A hand dial sets a mower's cutting height, and this part turns its rotation into lift. Heights are from the flat boss on which it turns.

- Lift 50 mm in 315 degrees, clockwise up, in ten equal steps; a stop at each end.
- The follower is a nose rounded to 2.2 mm, spanning radius 18 to 28 mm. Its lowest point goes from 11.8 to 61.8 mm. It presses down with 10 N, by weight alone.
- The drive shaft is 7.94 mm round with a flat 2 mm from its axis. The flat faces the nose at the fifth of eleven settings, and ends in a shoulder 20 mm up.
- A sprung 6 mm ball pushes up from the boss's plane with 15 to 30 N, at radius 20 mm, 90 degrees clockwise from the nose.
- Room: radius 28, height 75 mm.

It runs greased in a dry housing. One per mower, 50,000 a year.

Fifty millimetres in 315 degrees is a lead of 57 mm a turn, a slope of about 22 degrees where the nose rides. Acetal slides well at that angle, and moulding gives ramp, stops and notches in one shot.

The ramp is the upper edge of a round wall, which thins from 3.9 mm at its foot to 2.5 at the top. All of it looks upward, so the mould needs no slides. Over the remaining 33 degrees the wall stands 7 mm above the ramp's highest point, and its two ends are the stops.

The slope doesn't hold itself: 10 N turn it back with 10 x 9.1 mm = 0.09 N m. Eleven conical notches under the floor, 31.5 degrees apart, take the ball. Their 45 degree sides hold 0.3 to 0.6 N m. They are 1.9 mm deep in a 3.4 mm floor.

The ball also pushes the cam up, so the hub ends at 20 mm, against the shaft's shoulder. Its D-shaped bore is tightest 2.5 mm up and widens from there toward both ends, for draft. So it takes the turning force near the floor, not over the whole length; at the hub's top it stands 0.23 mm clear of the shaft.

The part in CadQuery (millimetres):

```python
"""Height cam. The boss's flat top lies at z = 158, the nose toward +y and the ball toward +x."""

import math
import cadquery as cq

DRAFT = 0.65
MARKS, MARK_ANGLE, MARK_STEP, MARK_SET = 11, 31.5, 5, 4  # 30 to 80 mm of cut; the dial stands at 50
CAM_Z = 158
CAM_R = 25
NOSE_Z = 192
NOSE_R = 2.2
DETENT_R = 20
LEAD = 360 * MARK_STEP / MARK_ANGLE
CAM_HUB_TOP = 178
ROD_D = 7.938
CAM_FLAT = 2


def polar(r, degrees, x=0, y=0):
    return x + r * math.cos(math.radians(degrees)), y + r * math.sin(math.radians(degrees))


def tan(degrees):
    return math.tan(math.radians(degrees))


def skin(sections, steps):
    """A solid ruled between splines through the matching points of the sections, with flat ends."""
    rails = [cq.Edge.makeSpline(list(points), parameters=steps) for points in zip(*sections)]
    sides = [cq.Face.makeRuledSurface(a, b) for a, b in zip(rails, rails[1:] + rails[:1])]
    ends = [cq.Face.makeFromWires(cq.Wire.makePolygon(s, close=True)) for s in (sections[0], sections[-1])]
    return cq.Solid.makeSolid(cq.Shell.makeShell(sides + ends))


CAM_RANGE = (-MARK_ANGLE * MARK_SET, MARK_ANGLE * (MARKS - 1 - MARK_SET))  # clockwise from the setting drawn


def ramp_height(degrees):
    return NOSE_Z - NOSE_R / math.cos(math.atan(LEAD / (2 * math.pi * 21))) + LEAD * degrees / 360


def d_bore(play, start, bottom, top, draft):
    """A bore for the dial shaft, with its flat toward +y; it widens from start toward both ends."""
    r, flat = (ROD_D + play) / 2, CAM_FLAT + play / 2
    below, above = (start - bottom) * tan(draft), (top - start) * tan(draft)
    bore = (
        cq.Workplane("XZ")
        .polyline([(0, bottom), (r + below, bottom), (r, start), (r + above, top), (0, top)])
        .close()
        .revolve(360, (0, 0, 0), (0, 1, 0))
    )
    block = (
        cq.Workplane("YZ")
        .polyline([(-10, bottom), (flat + below, bottom), (flat, start), (flat + above, top), (-10, top)])
        .close()
        .extrude(10, both=True)
    )
    return bore.intersect(block)


spare = math.degrees(math.asin(NOSE_R / 21))
first, last, top = CAM_RANGE[0] - spare, CAM_RANGE[1] + spare, ramp_height(CAM_RANGE[1]) + 8
angles = [first + (last - first) * k / 24 for k in range(25)]

cam = (
    cq.Workplane("XZ")
    .polyline([
        (0, CAM_Z), (CAM_R + 0.2, CAM_Z), (CAM_R - 0.55, top), (22, top),
        (21.25, CAM_Z + 3.4), (7, CAM_Z + 3.4), (6.8, CAM_HUB_TOP), (0, CAM_HUB_TOP),
    ])
    .close()
    .revolve(360, (0, 0, 0), (0, 1, 0))
    .edges("%CIRCLE")
    .edges(cq.selectors.BoxSelector((-1, -1, CAM_Z + 3.3), (1, 1, CAM_Z + 3.5)))
    .fillet(1.7)
)

lean = {angles[0]: -0.8, angles[-1]: 0.2}  # draft of the two end stops
sections = [
    [
        cq.Vector(*polar(-lean.get(a, 0) * (z > top), a, *polar(r, a + 90)), z)
        for r, z in ((19, ramp_height(a)), (27, ramp_height(a)), (27, top + 5), (19, top + 5))
    ]
    for a in angles
]
cam = cam.cut(cq.Workplane(obj=skin(sections, angles)))
cam = cam.cut(d_bore(0.06, CAM_Z + 2.5, CAM_Z - 1, CAM_HUB_TOP + 1, DRAFT))

detent = cq.Solid.makeCone(2.9, 0.5, 2.4, cq.Vector(0, 0, CAM_Z - 0.5))
detents = (
    cq.Workplane("XY")
    .polarArray(DETENT_R, CAM_RANGE[0], MARK_ANGLE, MARKS, fill=False)
    .eachpoint(lambda loc: detent.moved(loc))
)
cam = cam.cut(detents)

result = cam
```
